Above a wafer carrier, a gripper's lead screw and rail shed grease and wear, which this part must catch. From the tool flange's face, z runs toward the carrier and y along the screw. The nuts and the jaws' inner prongs reach z = 63 mm. Each jaw has a groove on either side, from 14 to 26 mm off centre, open toward the carrier and with its floor at z = 52, so that it can slide past the part. End plates 44 mm wide and 8 mm thick begin at y = ±104, with M3 threads in their sides at y = ±108, z = 57.5. The plate at y = 104 extends to z = 77 and has a slot 10 mm wide, open toward the carrier, through which the screw runs to its motor; the motor's centring rim begins at y = 110. A finger lies across the end of each jaw from z = 68 on, and passes under the part. The carrier's flange comes up to z = 72.5. The part carries only its own weight. Yearly number: 80.

The jaws must slide along while the tray stays still, so it has to be a thin channel whose sides run in their grooves. I bend it from 1.5 mm 5052 aluminium, 47 mm wide outside. Its sides then stand between 22 and 23.5 mm off centre, inside the grooves, and their rims at z = 53 clear the groove floors by 1 mm.

The floor lies from z = 64.5 to 66. That is 1.5 mm past the nuts and prongs, 2 mm short of the fingers, and 6.5 mm short of the carrier's flange.

The sides run the full 224 mm and lap the end plates, where four 3.4 mm holes take the screws. The floor is cut back to y = ±103.5, because one end plate passes through its level. This leaves a 0.5 mm slit at each end, so the tray needs wiping before grease can creep there.

A floor that ends straight would miss part of the screw: in the slot of the motor's end plate, 10 mm wide, grease could drop through toward the carrier from y = 103.5 to 110. So the floor has a tongue at that end, 9 mm wide, that reaches into the slot to y = 109.5. It leaves 0.5 mm on either side and 0.5 mm before the motor's rim, and these slits need the same wiping. The other end has the same tongue, which passes over the lower end plate, so the tray fits either way round.

The part in CadQuery (millimetres):

```python
"""Drip tray. Keeps the screw's and the rail's grease and wear off the carrier."""

import cadquery as cq

SKIN = 1.5  # sheet thickness
POST_L = 16
BEAM_T = 8
BEAM_END = 104
RAIL_Z = POST_L + BEAM_T
LEAD_Z = RAIL_Z + 31
MOUNT_T = 8
MOUNT_W = 44
DRIP_Z, DRIP_SCREW_Z = (LEAD_Z - 2, LEAD_Z + 11), LEAD_Z + 2.5
TONGUE_W, TONGUE_END = 9, BEAM_END + 5.5  # in the slot of the motor's end plate, 0.5 short of the motor's rim
CLEAR = {2: 2.4, 3: 3.4, 4: 4.5, 5: 5.5, 6: 6.6, 8: 9, 10: 11}


def channel(width, length, height, corner):
    """A block standing on the rim's level, with its two long upper edges rounded."""
    return (
        cq.Workplane("XY", origin=(0, 0, rim))
        .box(width, length, height, centered=(True, True, False))
        .edges("|Y and >Z")
        .fillet(corner)
    )


half, (rim, floor), end = MOUNT_W / 2 + SKIN, DRIP_Z, BEAM_END + MOUNT_T
tray = channel(2 * half, 2 * end, floor - rim, 2 * SKIN).cut(
    channel(MOUNT_W, 2 * end, floor - rim - SKIN, SKIN)
)

notch = end - (BEAM_END - 0.5)
notches = (
    cq.Workplane("XY", origin=(0, 0, floor - 2 * SKIN - 1))
    .pushPoints([(0, k * (end - notch / 2)) for k in (-1, 1)])
    .rect(2 * half, notch)
    .extrude(2 * SKIN + 1)
)
tray = tray.cut(notches)

# a tongue at each end, so the tray fits either way round
tongue = (
    cq.Workplane("XY", origin=(0, 0, floor - SKIN))
    .rect(TONGUE_W, 2 * TONGUE_END)
    .extrude(SKIN)
)
tray = tray.union(tongue)

drip_screws = (
    cq.Workplane("YZ")
    .pushPoints([(k * (BEAM_END + MOUNT_T / 2), DRIP_SCREW_Z) for k in (-1, 1)])
    .circle(CLEAR[3] / 2)
    .extrude(half + 1, both=True)
)
result = tray.cut(drip_screws)
```
